Each steered wheel of a 1/10 crawler needs a short axle that takes drive from a universal joint at the steering pivot. Measuring outward from the pivot, the joint's 7 mm cube sits at zero and drives through a 2 mm pin, 12 mm long, square to the axle. A 10 x 15 x 4 mm bearing starts at 8.5 mm and a 5 x 11 x 4 mm bearing at 18 mm, both in a housing whose bore is 15 mm around the joint. A 2 mm cross pin at 25 mm drives the wheel's hexagon, which has a 5 mm bore and ends at 29 mm. An M4 flange nut seats at 32 mm and is 4.6 mm high. The joint works up to 35 degrees, and a jammed wheel loads it with 5.4 N m. Yearly need: 800.

With 5.4 N m passing through a joint bent to 35°, the fork decides the material: 42CrMo4, bought tempered to a yield of 900 MPa. The axle is turned, with both bearing seats and the thread cut in one chucking. The fork is then milled and the pin holes reamed.

The fork is 13 mm across, leaving 1 mm all round in the 15 mm bore. A 7.1 mm slot takes the cube. The ears reach an estimated 410 MPa at full lock, which is still to be tested.

Beyond the fork the diameter steps down from 10 mm to 6.8 and 5 mm, giving each bearing its own seat and shoulder. At full lock the joint's torque swings as it turns, and the axle gets up to 5.4 / cos 35° = 6.6 N m. The weakest section in torsion is the 5 mm shaft at its 2.05 mm cross hole: 6,600 / 16 mm³ = about 410 MPa, against a shear yield near 520 MPa.

The M4 end runs to 38.5 mm, past the nut, and starts with a relief groove. It clamps the wheel but carries no drive torque.

CAD program (build123d, mm):

```python
"""Stub axle."""

from build123d import *

X = Vector(1, 0, 0)
Y = Vector(0, 1, 0)
PIN_SLIP = 2.05
AXLE_D = 5
B_5X11 = (5, 11, 4)
B_10X15 = (10, 15, 4)
COLLAR_D = 6.8
AXLE_YOKE_D = 13
AXLE_GAP = 7.1
AXLE_EAR = 6
AXLE_ROOT = 6.5
KINGPIN_X = 99
KNUCKLE_L = 22
INNER_BEARING_X = 8.5
HEX_L = 7
HEX_PIN = 3
AXLE_END_X = 137.5


def side_at(x):
    return Plane.YZ.offset(x)


def top_at(z):
    return Plane.XY.offset(z)


def along(origin, z, x=None):
    """A place whose z and x lie along the given directions."""
    z = Vector(z).normalized()
    x = Vector(x) if x is not None else X if abs(z.X) < 0.9 else Y
    return Location(Plane(Vector(origin), x_dir=(x - z * x.dot(z)).normalized(), z_dir=z))


def flipped(points):
    return [(-p[0], *p[1:]) for p in points]


def both(half):
    """A whole outline from the half at positive u."""
    return half + [p for p in flipped(half)[::-1] if p[0]]


def outline(plane, points):
    """A flat face through corners (u, v) or (u, v, radius)."""
    if sum(a[0] * b[1] - a[1] * b[0] for a, b in zip(points, points[1:] + points[:1])) < 0:
        points = points[::-1]
    with BuildSketch() as face:
        Polygon(*[p[:2] for p in points], align=None)
        for u, v, radius in (p for p in points if len(p) > 2):
            fillet(face.vertices().sort_by_distance((u, v, 0))[0], radius)
    return plane * face.sketch


def panel(plane, u, v, radius=0):
    """A rectangle between the two u and the two v."""
    return outline(plane, [(a, b, radius) if radius else (a, b) for a, b in ((u[0], v[0]), (u[1], v[0]), (u[1], v[1]), (u[0], v[1]))])


def turn(profile, at=Location(), mode=Mode.ADD):
    """Revolves (radius, z) corners about the z of a place."""
    plane = Plane(at)
    revolve(outline(Plane(at * Location(Plane.XZ)), profile), Axis(plane.origin, plane.z_dir), mode=mode)


def cut(sketch, depth, **how):
    extrude(sketch, depth, mode=Mode.SUBTRACT, **how)


def drill(points, way, d, depth):
    with Locations(*[along(p, way) for p in points]):
        Cylinder(d / 2, depth, align=(Align.CENTER, Align.CENTER, Align.MIN), mode=Mode.SUBTRACT)


def fork(d, gap, ear, root, hole):
    """Cuts two ears on a round end; their pin lies along x through the origin."""
    cut(panel(side_at(0), (-d, d), (-ear, root)) - outline(side_at(0), both([(ear / 2, -ear / 2, ear / 2 - 0.01), (ear / 2, root + 1)])), d, both=True)
    cut(panel(top_at(-ear), (-gap / 2, gap / 2), (-d, d)), ear + root)
    drill([(-d / 2, 0, 0)], X, hole, d)


def axle_tip(shoulder, end):
    """The profile of an axle's M4 end, with its thread relief."""
    return [(AXLE_D / 2, shoulder), (1.5, shoulder), (1.5, shoulder + 1.2), (2, shoulder + 1.2), (2, end - 0.5), (1.5, end), (0, end)]


r, seat, shoulder, seat_end = AXLE_YOKE_D / 2, B_10X15[0] / 2, KNUCKLE_L - B_5X11[2], INNER_BEARING_X + B_10X15[2] - 0.2
with BuildPart() as stub:
    turn([(0, -AXLE_EAR / 2), (r, -AXLE_EAR / 2), (r, INNER_BEARING_X - 0.4), (seat + 0.7, INNER_BEARING_X - 0.4), (seat + 0.7, INNER_BEARING_X), (seat, INNER_BEARING_X), (seat, seat_end - 0.3), (seat - 0.3, seat_end),
          (COLLAR_D / 2, seat_end), (COLLAR_D / 2, shoulder), (AXLE_D / 2, shoulder), *axle_tip(KNUCKLE_L + HEX_L - 0.3, AXLE_END_X - KINGPIN_X)])
    fork(AXLE_YOKE_D, AXLE_GAP, AXLE_EAR, AXLE_ROOT, PIN_SLIP)
    drill([(-r, 0, KNUCKLE_L + HEX_PIN)], X, PIN_SLIP, AXLE_YOKE_D)

result = stub.part
```
